A 15 kg standing robot rests on two hollow legs. This part is the base of one leg. Datum: the leg post's axis and the part's underside; y runs to the rear.

- Post brackets: M5 screws from above at (0, ±39.7). A socket bracket: M5 at (36, 19.5) and (36, 39.5).
- A counterweight 63.5 wide and 80 long sits on top, centred at (0, 184). M5 screws from below at (0, 159) and (0, 209) hold it; two 5 mm pins at (±20, 184) reach 5 mm down.
- Leg sides stand 115 apart. The 5 mm front panel's outer face is at y = -62.5, its lower edge 2 mm up. The rear panel's lower edge is 6.85 mm up.
- Support must reach the front panel's outer face, not beyond; rearward there is room to y = 250.
- A flat rubber pad is glued underneath.
- Two M8 floor anchors, driven from above inside the leg.
- Load, standing free: 72 N on the front or rear edge. Mass down here is welcome.
- Two a year.

Mass is welcome and height is short, so this is 6.35 mm steel plate, laser-cut, which leaves 0.5 mm under the rear panel.

It is 114.3 mm wide between the leg's sides and tapers behind the leg to 63.5 mm, the counterweight's width. It ends at y = 230, 6 mm past the weight, which leaves room for the rounded corners.

With 72 N on the rear edge, the section through the bracket screws sees 72 × 190 = 13.7 N m over about 640 mm³, or 21 MPa of 235.

The front 5 mm is milled down to a 2 mm lip, so the plate reaches under the front panel and supports right to its face.

The bracket holes are tapped M5 in the plate, so no nuts stick out below. The counterweight's screws sit in 90 degree countersinks, 11.6 mm across, flush for the pad. The pins get 5.4 mm holes. Two 9 mm holes at (-38, ±42) take the anchors, clear of both brackets.

CAD program (CadQuery, mm):

```python
"""Sole. The toe reaches out under the leg's face, and the heel passes under its back."""

import cadquery as cq

BOARD = 5
CLEAR = {2.5: 2.8, 3: 3.4, 4: 4.5, 5: 5.5, 8: 9}  # clearance holes
PUSH_FIT = 0.4
CORNER = 6
LEG_W = 125
LEG_IN = LEG_W - 2 * BOARD
SOLE_W = 114.3
SOLE_T = 6.35
SOLE_LIP = 2
ANCHOR = (-38, 42)
HEEL_Y, HEEL_W = 230, 63.5  # behind the leg, the sole tapers to a heel: its end from the post, and its width there
WEIGHT_L = 80
WEIGHT_SCREW_PITCH = 50
HEEL_PIN_D = 5
HEEL_PIN_PITCH = 40
HEEL_SCREW_HEAD = 11.2
HEEL_SCREW_SUNK = 0.2
POST = 25.4
CLEAT_FOOT = 27
LEAD_X = 36
INLET_SCREWS = (18, 38)
WEIGHT_Y = HEEL_Y - CORNER - WEIGHT_L / 2
HEEL_COUNTERSINK = HEEL_SCREW_HEAD + 2 * HEEL_SCREW_SUNK
FOOT_Y = POST / 2 + CLEAT_FOOT
SIDES = (1, -1)  # the robot's left, then its right
ANCHORS = [(ANCHOR[0], k * ANCHOR[1]) for k in SIDES]
INLET_FEET = [(LEAD_X, LEG_IN / 2 - d) for d in INLET_SCREWS]
WEIGHT_SCREWS = [(0, k * WEIGHT_SCREW_PITCH / 2) for k in SIDES]
HEEL_PINS = [(k * HEEL_PIN_PITCH / 2, WEIGHT_Y) for k in SIDES]


def footprint():
    """Square under the leg, and tapering behind it to the heel's end."""
    half = [(SOLE_W / 2, -LEG_W / 2), (SOLE_W / 2, LEG_W / 2), (HEEL_W / 2, HEEL_Y)]
    return cq.Workplane("XY").polyline(half + [(-x, y) for x, y in reversed(half)]).close()


SOLE_SCREWS = [(0, -FOOT_Y), (0, FOOT_Y), *INLET_FEET]

lip = cq.Workplane("XY", origin=(0, (BOARD - LEG_W) / 2, SOLE_LIP)).box(
    SOLE_W, BOARD, SOLE_T, centered=(True, True, False)
)

result = (
    footprint()
    .extrude(SOLE_T)
    .edges("|Z and >Y")
    .fillet(CORNER)
    .cut(lip)
    .faces(">Z")
    .workplane(origin=(0, 0, 0))
    .pushPoints(ANCHORS)
    .hole(CLEAR[8])  # for a site's M8 floor anchors, driven from above with the leg's back off
    .pushPoints(SOLE_SCREWS)
    .hole(5)
    .pushPoints(HEEL_PINS)
    .hole(HEEL_PIN_D + PUSH_FIT)
    .faces("<Z")
    .workplane(origin=(0, WEIGHT_Y, 0))
    .pushPoints(WEIGHT_SCREWS)
    .cskHole(CLEAR[5], HEEL_COUNTERSINK, 90)
)
```
